To send a robotic mower home in the rain, two stainless M3 pan-head screws act as electrodes on top of its shell. This part holds them apart, insulated, where rain falls on them. It sits in a flat-bottomed oval well of 17.4 × 29.4 mm. The floor has two 3.4 mm holes on the long axis, 11 mm apart about the centre, and is 3 mm thick; terminals and nuts go on from below. The screws are 12 mm long with heads 5.6 mm wide and 2.4 mm high. The shell around the well is about 4.5 mm above its floor, and nothing should stand more than 8 mm above that floor. Expect sun, frost and mown grass; 20,000 a year.

The two electrodes already pass through the floor of the well, so they can clamp the holder too, and it needs no fastening of its own. I mould it in ASA for the sun, 16 × 28 mm and 6 mm high, which leaves 0.7 mm all round for the stub of the gate.

The top is a shallow dish with a 3.5 mm floor and flared walls. The screw heads stand in it, so rain gathers round them and joins them. Between them a rib 1.8 mm wide at its root rises to 5.8 mm, almost level with the rim. A stray drop or some dew stays on one side, and only real rain bridges it. The dish has no drain, so it stays wet for a while after a shower; the grass does too, so I accept that.

Under the heads, 3.5 mm of plastic and 3 mm of shell leave enough of the 12 mm screw for terminal and nut.

I bed the holder in neutral-cure silicone: a closed 2 mm bead round each hole in the well's floor, and a dab under each screw head. Laid dry, the holder would let rain and dew from the 0.7 mm gap creep under it and join the two screws below the rib, and the mower could stay at home on a dewy morning or long after the grass has dried. The dabs keep the water in the dish from running down the screws into the shell. Silicone insulates, so the holder is pressed down with its screws in, and their heads and threads are wiped clean before the terminals and nuts go on.

CAD program (build123d, mm):

```python
"""Rain sensor, drawn where it sits in the mower: the centre of the well's floor is at (428, 0, 232), the long axis runs along y, and z is up."""

import math
from functools import cache
from build123d import *

SIDES = (-1, 1)


def tan(degrees):
    return math.tan(math.radians(degrees))


def pair(*spots):
    return [(x, side * y, *rest) for x, y, *rest in spots for side in SIDES]


def oblong(x0, x1, y0, y1, r=0):
    return [(x0, y0, r), (x1, y0, r), (x1, y1, r), (x0, y1, r)]


DRAFT = 1
RAIN_X, RAIN_Z, RAIN_SPAN = 428, 232, 11
RAIN = oblong(RAIN_X - 8, RAIN_X + 8, -14, 14, 7.5)


def outline(corners, inset=0, z=0):
    """A closed wire through corners (x, y, radius), moved inward by inset."""
    spots = [Vector(c[0], c[1], z) for c in corners]
    hand = math.copysign(1, sum(a.cross(b).Z for a, b in zip(spots, spots[1:] + spots[:1])))
    bends = []
    for k, spot in enumerate(spots):
        come, go = (spot - spots[k - 1]).normalized(), (spots[(k + 1) % len(spots)] - spot).normalized()
        spot += Vector(0, 0, hand).cross(come + go) * (inset / (1 + come.dot(go)))
        if radius := corners[k][2] if len(corners[k]) > 2 else 0:
            radius = max(radius - inset * math.copysign(1, come.cross(go).Z * hand), 0.3)
            half = math.acos(come.dot(go)) / 2
            leg = radius * math.tan(half)
            bends.append((spot - come * leg, spot + (go - come).normalized() * radius * (1 / math.cos(half) - 1), spot + go * leg))
        else:
            bends.append((spot,))
    edges = []
    for bend, following in zip(bends, bends[1:] + bends[:1]):
        edges += [Edge.make_three_point_arc(*bend)] if len(bend) > 1 else []
        edges.append(Edge.make_line(bend[-1], following[0]))
    return Wire(edges)


def stack(corners, levels, wall=0, on=Plane.XY):
    """A ruled loft of one outline through levels (height, inset); with wall, the body that lies so far inside its flanks."""
    if wall:
        line = [Vector(z, inset) for z, inset in levels]
        ways = [(b - a).normalized() * math.copysign(1, b.X - a.X) for a, b in zip(line, line[1:])]
        shifts = [Vector(0, 0, 1).cross(a + b) / (1 + a.dot(b)) for a, b in zip(ways, ways[1:])]
        shifts = [Vector(0, 1 / ways[0].X), *shifts, Vector(0, 1 / ways[-1].X)]
        levels = [tuple(spot + shift * wall)[:2] for spot, shift in zip(line, shifts)]
    return Solid.make_loft([on * outline(corners, inset, z) for z, inset in levels], ruled=True)


def prism(corners, z0, z1, draft=DRAFT, inset=0, on=Plane.XY):
    """An outline drawn from z0 to z1, narrowing by draft."""
    if not draft:
        return on * Solid.extrude(Face(outline(corners, inset, z0)), (0, 0, z1 - z0))
    return stack(corners, [(z0, inset), (z1, inset + abs(z1 - z0) * tan(draft))], on=on)


def peg(at, d, z0, z1, draft=DRAFT, on=Plane.XY):
    """A round boss or hole of d at z0, narrowing by draft toward z1."""
    foot, high = Plane((at[0], at[1], z0), x_dir=(1, 0, 0), z_dir=(0, 0, z1 - z0)), abs(z1 - z0)
    return on * (Solid.make_cone(d / 2, d / 2 - high * tan(draft), high, foot) if draft else Solid.make_cylinder(d / 2, high, foot))


def rib(a, b, thick, z0, z1, draft=0.6, on=Plane.XY):
    """A rib from a to b, thick at its root z0."""
    a, b = Vector(*a[:2]), Vector(*b[:2])
    side = Vector(0, 0, thick / 2).cross((b - a).normalized())
    return prism([tuple(p)[:2] for p in (a - side, b - side, b + side, a + side)], z0, z1, draft, on=on)


@cache
def make_rain_holder():
    """It is bedded in silicone round each screw, or water under it would join them below the rib."""
    with BuildPart() as holder:
        add(prism(RAIN, RAIN_Z, RAIN_Z + 6, 2))
        add(prism(RAIN, RAIN_Z + 3.5, RAIN_Z + 7, -20, 3), mode=Mode.SUBTRACT)
        add(rib((RAIN_X - 6.5, 0), (RAIN_X + 6.5, 0), 1.8, RAIN_Z + 3, RAIN_Z + 5.8, 3))
        add([peg(at, 3.2, RAIN_Z, RAIN_Z + 4, 0) for at in pair((RAIN_X, RAIN_SPAN / 2))], mode=Mode.SUBTRACT)
    return holder.part


result = make_rain_holder()
```
